Close the front end of a barrel-roofed cloth shelter, between the roof cover and the front wall. One per shelter, 1,500 a year.

Heights are from the eave, widths from the centre line. You join the cover's inner edge, which is made of arcs linked by common tangents:
- crown: radius 1,060, centred 609 below the eave
- each flank: radius 904.5, centred 45 out and 458 below
- each eave: radius 9.5, centred 811 out and 9.5 up, then level inward

The front wall is cloth, 734 mm to each side, in a plane just behind yours; it reaches 79 mm above the eave. It is two panels, 690 mm apart, with the door between them and no wall cloth above the door. You are sewn to both panels. The door is 678 mm wide, its top 56 mm above the eave, and it swings outward.

Expect rain, sun and about 120 N of wind. Heaters are used inside.

Rain must run off this piece outside the wall. I therefore take the cloth straight across at eave level, where it hangs in front of the wall, 79 mm below the wall's top edge, and drips clear.

That lower edge would also cover the top 56 mm of the door and stop it from opening. Raising the whole edge above the door would leave only about 21 mm of lap on the wall panels. So I cut a notch instead, 682 mm wide and 58 mm high, which clears the door by 2 mm at the top and each side. The soft edge gives way if the door's corner brushes it. With no wall cloth above the door, the notch's top edge laps nothing: the 2 mm slot there stays open, and driven rain can get in. The frame's head rail runs just behind this edge, 5 mm above the door: a brush seal 7 mm high must be stuck along its underside, where the door can swing out from under it. The model doesn't have this seal yet.

The rest follows the cover's inner edge, 451 mm high at the ridge. It is one flat layer of flame-retardant coated polyester, cut on the CNC table and sewn along the curve and to the wall panels. A single piece has no seam of its own to leak.

A piece cut to that finished outline would have no cloth for the seam along the curve, and would come out too small once sewn. I therefore add 15 mm outside the curve, which makes the piece 481 mm high as cut: 15 mm more at the ridge, and 15 mm more below the eaves, where the outline runs level inward. This allowance is folded inward and sewn flat against the inside of the cover, so the fold keeps the finished outline and the cover needs no extra cloth. Round each tight eave arc its cut edge is much longer than the fold, so wedges are cut out of it, short of the fold, to let it lie flat. The lower edge and the notch are cut at their finished size.

The part in OpenSCAD (millimetres):

```openscad
/*
Front gable, as cut: its finished size, with a seam allowance outside the curve.

z is measured up from the ground, with the eave at EAVE_Z, about 1,829; y = 0 is the outer face.
*/

$fn = 720;
eps = 0.01;

POLE = 19;
ROUND = 19;
ROOF_TUBE = [ROUND, 1.2];
CLOTH = 1;  // for webbing, and for flame-retardant, PU-coated polyester that is really half as thick
ALLOWANCE = 15;  // folded inward and sewn to the inside of the cover
BOLT_HEAD = 4;
TOP_Z = 1900;
DOOR_WIDTH = 678;
DOOR_GAP = 2;
SPACER = 6;
DOOR_TOP = TOP_Z - POLE - SPACER;
RIDGE_Z = 2266;
CROWN = 45;
BOW_RADIUS = 895;
BOW_ANGLE = 54.5;
BOW_TAIL = 64;
CROWN_RADIUS = 1060;
TIP_HOLE = 10;
ARC_Z = RIDGE_Z - BOW_RADIUS;

// An [x, z] step at the end of the arc: x down the slope, z outward
function slope(x, z) = [
    x * cos(BOW_ANGLE) + z * sin(BOW_ANGLE),
    z * cos(BOW_ANGLE) - x * sin(BOW_ANGLE)
];

ARC_END = [CROWN, ARC_Z] + slope(0, BOW_RADIUS);
EAVE_BOLT = ARC_END + slope(BOW_TAIL - TIP_HOLE, ROOF_TUBE[1]);
EAVE_PURLIN = EAVE_BOLT + slope(0, -2 * ROOF_TUBE[1] - ROUND / 2);
TIP = ARC_END + slope(BOW_TAIL, 0);
EAVE_Z = TIP[1] - ROUND / 2;

// The radius of the cloth's middle at a station [x, z, radius]; a station without a radius is a point
function bend(p, t = CLOTH) = len(p) > 2 ? p[2] + t / 2 : 0;

// The direction of the straight between two stations of a route, in degrees
function heading(a, b, t = CLOTH) =
    atan2(b[1] - a[1], b[0] - a[0])
    - asin((bend(b, t) - bend(a, t)) / norm([b[0] - a[0], b[1] - a[1]]));

function side_point(p, angle, left, t = CLOTH) =
    let (off = left - bend(p, t))
    [p[0] - off * sin(angle), p[1] + off * cos(angle)];

// The line that runs along a route, so far to the left of its middle; the route turns left at each station
function side_of(route, left, t = CLOTH) =
    let (
        last = len(route) - 1,
        angles = [for (k = [0 : last - 1]) heading(route[k], route[k + 1], t)]
    )
    concat(
        [side_point(route[0], angles[0], left, t)],
        [
            for (k = [1 : last - 1])
                let (
                    turn = (angles[k] - angles[k - 1] + 720) % 360,
                    steps = ceil($fn * turn / 360)
                )
                for (i = [0 : steps])
                    side_point(route[k], angles[k - 1] + turn * i / steps, left, t)
        ],
        [side_point(route[last], angles[last - 1], left, t)]
    );

function mirrored(p) = len(p) > 2 ? [-p[0], p[1], p[2]] : [-p[0], p[1]];

// Hem, bow tip and arc on each side; at the ridge the cloth lies on the bolt heads
function roof_route() =
    let (half = [
        [EAVE_PURLIN[0], EAVE_Z - CLOTH / 2],
        [TIP[0], TIP[1], ROUND / 2],
        [CROWN, ARC_Z, BOW_RADIUS + ROUND / 2]
    ])
    concat(
        half,
        [[0, RIDGE_Z + ROUND / 2 + BOLT_HEAD + CLOTH - CROWN_RADIUS, CROWN_RADIUS]],
        [for (k = [2 : -1 : 0]) mirrored(half[k])]
    );

door = true;

hem_x = roof_route()[0][0];
outline = concat(
    side_of(roof_route(), CLOTH / 2 - ALLOWANCE),
    [[-hem_x, EAVE_Z], [hem_x, EAVE_Z]]  // the lower edge, between the cover's hems, has no allowance
);

module cloth() {
    translate([0, CLOTH, 0])
        rotate([90, 0, 0])
            linear_extrude(height = CLOTH)
                polygon(outline);
}

module opening() {
    width = DOOR_WIDTH + 2 * DOOR_GAP;
    translate([-width / 2, -eps, 0])
        cube([width, CLOTH + 2 * eps, DOOR_TOP + POLE / 2 + CLOTH + DOOR_GAP]);
}

difference() {
    cloth();
    if (door) opening();
}
```
